Two arms of a door closer fold about this pin, which must never come loose in 500,000 cycles; 200,000 are needed a year. Starting at the outside, it passes through a forearm 10.6 mm thick over its boss, with an 8 mm hole, then a 1.6 mm nylon washer, and is fixed in the 4.5 mm end of the main arm, which has a 6 mm hole. The forearm has to turn freely with 0.4 mm of end play, and pushes sideways with up to 1,260 N when somebody forces the door shut.

Fixing the pin must not clamp the joint, so it has a shoulder. The shoulder's length is the sum of what turns on it: 10.6 + 1.6 + 0.4 = 12.6 mm. When the tail is spun over, the shoulder seats on the main arm and the 0.4 mm of play stays.

It is cold-headed from C10C, soft enough to form a second head. The shank is 7.85 mm in the 8 mm hole, and the tail 5.85 mm in the 6 mm one. A flat head, 10 mm across and 1.2 mm high, holds the forearm on; the set head is 9 mm across and 2 mm high.

Taken at the middle of the forearm's hole, the worst push acts 7.3 mm from the main arm. At the root of the shank that gives 1,260 × 7.3 / 47.5 = 194 MPa. The thinner tail relies on the shoulder being drawn down hard, so the set joint has to be tested at that load.

CAD program (OpenSCAD, mm):

```openscad
// Elbow rivet.

$fn = 96;

PAD_T = 4.5;
FORE_T = 10;
ELBOW_D = 8;
WASHER_T = 1.6;
RIVET_PLAY = 0.15;
ELBOW_BOSS = 0.6;
ELBOW_PLAY = 0.4;
ELBOW_GAP = WASHER_T + ELBOW_PLAY + ELBOW_BOSS;
ELBOW_RIVET = [10, 1.2, ELBOW_D, FORE_T + ELBOW_GAP, 6, PAD_T, 9, 2];
EDGE_R = 0.5;

// Points of a quarter arc that starts at angle a.
function quarter(c, r, a) =
    let (n = $fn / 4)
    [for (i = [0:n]) c + r * [cos(a + 90 * i / n), sin(a + 90 * i / n)]];

// As set. The head's underside is at z = 0, and the shank points to +z.
module make_rivet(head_d, head_h, hole, shoulder, tail_hole, tail, set_d, set_h) {
    shoulder_r = (hole - RIVET_PLAY) / 2;
    tail_r = (tail_hole - RIVET_PLAY) / 2;
    set_z = shoulder + tail;
    top = set_z + set_h;

    rotate_extrude()
        polygon(concat(
            [[0, -head_h]],
            quarter([head_d / 2 - EDGE_R, EDGE_R - head_h], EDGE_R, -90),
            [
                [head_d / 2, 0],
                [shoulder_r, 0],
                [shoulder_r, shoulder],
                [tail_r, shoulder],
                [tail_r, set_z],
                [set_d / 2, set_z]
            ],
            quarter([set_d / 2 - EDGE_R, top - EDGE_R], EDGE_R, 0),
            [[0, top]]
        ));
}

make_rivet(
    ELBOW_RIVET[0], ELBOW_RIVET[1], ELBOW_RIVET[2], ELBOW_RIVET[3],
    ELBOW_RIVET[4], ELBOW_RIVET[5], ELBOW_RIVET[6], ELBOW_RIVET[7]
);
```
